- Connects a small gearmotor to the slipping clutch that tilts a robot's spray head.
- Motor shaft: 8 mm, with a flat 1 mm deep, ending 15 mm from the motor's face.
- Clutch: a wavy spring-steel tolerance ring, 12 mm inside, 14 outside and 10 long. It grips this piece from outside and slips at 3.5 N m.
- Room along the shaft: from 1.8 to 15.6 mm from the motor's face.
- The head tilts slowly, over 60 degrees. The clutch slips only when the head is knocked.
- Enclosed and dry.
- 200 a year.

Shaft and ring leave a wall of only 2 mm, too thin for a set screw or a key, so the shaft's own flat has to carry the torque. The bore has the same D shape, with 0.04 mm of clearance on the diameter.

At 3.5 N m the flat presses on half its width with about 60 MPa on average, and twice that at its edge. Brass bears that, and it is easy to broach. The bore is drilled 6 mm, so that the drill just reaches the flat, and then broached right through. An open bore lets the broach pass and the chips fall out.

The length of 13 mm nearly fills the room, which gives the flat all the contact it can have and the 10 mm ring a full seat. The outside is turned to 12 mm, with a 0.5 mm chamfer at each end to lead it into the ring.

The part in CadQuery (millimetres):

```python
"""Slip sleeve. z = 0 is its end toward the motor, 2.2 mm from the motor's face."""

from math import sqrt
import cadquery as cq

EDGE = 0.5  # lead-in chamfers
TILT_SHAFT = 8
TILT_FLAT = 1
SHAFT_FIT = 0.04
SLIP_RING = (12, 14, 10)
SLIP_SLEEVE_L = 13


def flatted_bore(d, flat):
    """The corners of the bore for a motor's shaft, whose flat lies toward +x."""
    r = (d + SHAFT_FIT) / 2
    x = r - flat
    y = sqrt(r**2 - x**2)
    return [(x, y), (-r, 0), (x, -y)]


corners = flatted_bore(TILT_SHAFT, TILT_FLAT)
bore = (
    cq.Workplane("XY")
    .moveTo(*corners[0])
    .threePointArc(corners[1], corners[2])
    .close()
    .extrude(SLIP_SLEEVE_L)
)

sleeve = (
    cq.Workplane("XY")
    .circle(SLIP_RING[0] / 2)
    .extrude(SLIP_SLEEVE_L)
    .edges("%CIRCLE")
    .chamfer(EDGE)
    .cut(bore)
)

result = sleeve
```
